This shaft drives the rear half of a tandem piston pump and, at its outer end, a small gear pump. Stations run outward from the middle of the coupling that drives it.

- Coupling: JIS D2001 spline 35 x 26 x 1.25, reaching to 33 mm; the other shaft ends at -0.5.
- Needle bearing, 35 mm bore, no inner ring: 36 to 58.
- Cylinder block and bush, spline 45 x 16 x 2.5: 142 to 181.5. They slide on from the coupling end.
- Roller bearing, 40 mm bore: 233 to 256, then a DIN 471 circlip. It tolerates about 4 minutes of arc.
- Gear pump shaft: 15.88 mm, from 247 outward; key 3.97 wide, top 9.74 from the axis, from 250 to 268. The pump's body starts at 272.7.
- Loads: 617 N m from the coupling; 20 kN sideways near 156.
- 1,200 a year, running in oil.

Needles run straight on the shaft, so it needs a hard skin over a tough core: 20MnCr5, turned, hobbed, case-hardened and ground.

Coupling spline, needle journal and block spline follow in rising size, so the block can slide on. Beside each spline the shaft drops just below root size to let the hob run out. The thinnest such neck, 31.8 mm, carries 617 N m at 98 MPa. At the 39 mm root of the block spline, 20 kN between the bearings gives about 980 N m and 168 MPa.

The slope at the roller bearing works out near 7 minutes on the root diameter, more than the 4 asked. The needle journal tilts nearly as far, 6.7 minutes, where needles take about 1. The spline size leaves no room for a thicker shaft, so the bearings must take the tilt. The pump's designer is asked for a spherical roller bearing 21308 in place of the roller bearing: it is also 40 x 90 x 23, fits the same seat and takes about a degree. Until that is agreed the slope stays a miss, and the shaft must not be made. The journal is ground with a crown, 0.018 mm lower in radius at 9 mm either side of station 47, so that the needles bear about half way out, at 4.4 mm, and not on their ends, as they would on a straight journal. This shortens their contact, so they stay a weak spot and their life must be worked out afresh.

A 48 mm shoulder and the circlip hold the roller bearing. The gear pump enters a 16 mm socket, 30 deep. Its 4.1 mm keyway is slotted and ends in a 21 mm recess, where the tool runs out.

The model, in CadQuery:

```python
"""Driven shaft."""

from math import acos, cos, degrees, pi, radians, sin, tan
import cadquery as cq

BACKLASH = 0.1
LIGHT_PRESS = 0.012
BLOCK_Y = 65
BLOCK_SPLINE = (2.5, 16, 85, 185)
COUPLING_SPLINE = (1.25, 26, 0.5, 22)
FLANK, SHIFT = radians(20), 0.8
NEEDLE_D = 35
NEEDLE_Y = 36
JOURNAL_R = (NEEDLE_D - 0.016) / 2  # g6 keeps the needles free when delivery pressure bears on their seat
CROWN_Y, CROWN_END_R = (NEEDLE_Y + 2, NEEDLE_Y + 20), JOURNAL_R - 0.018  # keeps the load off the needles' ends when the shaft bends
ROLLER_D = 40  # the seat suits a spherical roller bearing 21308
ROLLER_L = 23
ROLLER_Y = 233
CLIP_Y, CLIP_GROOVE, CLIP_SLOT = ROLLER_Y + ROLLER_L, 37.5, 1.85  # DIN 471
SEAT_R = (ROLLER_D + LIGHT_PRESS) / 2
SEAT_END_Y = 272


def polar(r, angle):
    return r * cos(radians(angle)), r * sin(radians(angle))


def pitch_r(spline):
    return spline[0] * spline[1] / 2


def tip_r(spline):
    return pitch_r(spline) + 0.9 * spline[0]


def root_r(spline):
    return pitch_r(spline) - 0.2 * spline[0]


def teeth(spline):
    """An involute spline over its whole length."""
    m, count, start, end = spline
    base = pitch_r(spline) * cos(FLANK)
    thickness = pi / 2 + 2 * SHIFT * tan(FLANK) - BACKLASH / m
    low, high = root_r(spline), tip_r(spline)
    middle, step = (low + high) / 2, 360 / count

    def half(r):
        roll = acos(min(base / r, 1))
        return degrees(thickness / count + tan(FLANK) - FLANK - tan(roll) + roll)

    section = cq.Workplane("XY", origin=(0, 0, start)).moveTo(*polar(low, step / 2 - half(low)))
    for a in ((k + 0.5) * step for k in range(count)):
        section = (
            section.threePointArc(polar(middle, a - half(middle)), polar(high, a - half(high)))
            .threePointArc(polar(high, a), polar(high, a + half(high)))
            .threePointArc(polar(middle, a + half(middle)), polar(low, a + half(low)))
            .threePointArc(polar(low, a + step / 2), polar(low, a + step - half(low)))
        )
    return section.close().extrude(end - start)


def gaps(spline):
    start, end = spline[2:]
    return (
        cq.Workplane("XY", origin=(0, 0, start))
        .circle(tip_r(spline) + 1)
        .extrude(end - start)
        .cut(teeth(spline))
    )


def groove(r, start, end):
    return cq.Workplane("XY", origin=(0, 0, start)).circle(r + 10).circle(r).extrude(end - start)


def neck_r(spline):
    return root_r(spline) - 0.1


def spline_blank(spline):
    (start, end), low, high = spline[2:], neck_r(spline), tip_r(spline)
    return [(low, start), (high, start + high - low), (high, end - high + low), (low, end)]


# The profile on either side of the crown
INNER = [*spline_blank(COUPLING_SPLINE), (neck_r(COUPLING_SPLINE), NEEDLE_Y - 4), (CROWN_END_R, NEEDLE_Y - 1), (CROWN_END_R, CROWN_Y[0])]
OUTER = [(CROWN_END_R, CROWN_Y[1]), (CROWN_END_R, BLOCK_Y - 3),
         (neck_r(BLOCK_SPLINE), BLOCK_Y + 4), *spline_blank(BLOCK_SPLINE), (neck_r(BLOCK_SPLINE), 208),
         (24, ROLLER_Y - 13), (24, ROLLER_Y), (SEAT_R, ROLLER_Y), (SEAT_R, SEAT_END_Y - 2), (SEAT_R - 1, SEAT_END_Y)]
SHAFT_GROOVE = (CLIP_GROOVE / 2, CLIP_Y, CLIP_Y + CLIP_SLOT)
SOCKET_D, SOCKET_L, KEYWAY_W, KEYWAY_R, KEYWAY_L = 16, 30, 4.1, 10, 24  # takes the SAE A shaft
CHIP_ROOM = (KEYWAY_R + 0.5, SEAT_END_Y - SOCKET_L + 1, SEAT_END_Y - KEYWAY_L)  # the keyway runs out into it: radius, from, to

shaft = (
    cq.Workplane("XZ")
    .polyline([(0, INNER[0][1]), *INNER])
    .threePointArc((JOURNAL_R, sum(CROWN_Y) / 2), OUTER[0])
    .polyline([*OUTER, (0, OUTER[-1][1])])
    .close()
    .revolve(360, (0, 0), (0, 1))
    .cut(groove(*SHAFT_GROOVE))
)
for spline in (COUPLING_SPLINE, BLOCK_SPLINE):
    shaft = shaft.cut(gaps(spline))

socket = cq.Workplane("XY", origin=(0, 0, SEAT_END_Y - SOCKET_L)).circle(SOCKET_D / 2).extrude(SOCKET_L)
keyway = cq.Workplane("XY", origin=(0, 0, SEAT_END_Y - KEYWAY_L)).box(
    KEYWAY_R, KEYWAY_W, KEYWAY_L, centered=(False, True, False)
)
chip_room = (
    cq.Workplane("XY", origin=(0, 0, CHIP_ROOM[1])).circle(CHIP_ROOM[0]).extrude(CHIP_ROOM[2] - CHIP_ROOM[1])
)

result = shaft.cut(socket).cut(keyway).cut(chip_room)
```
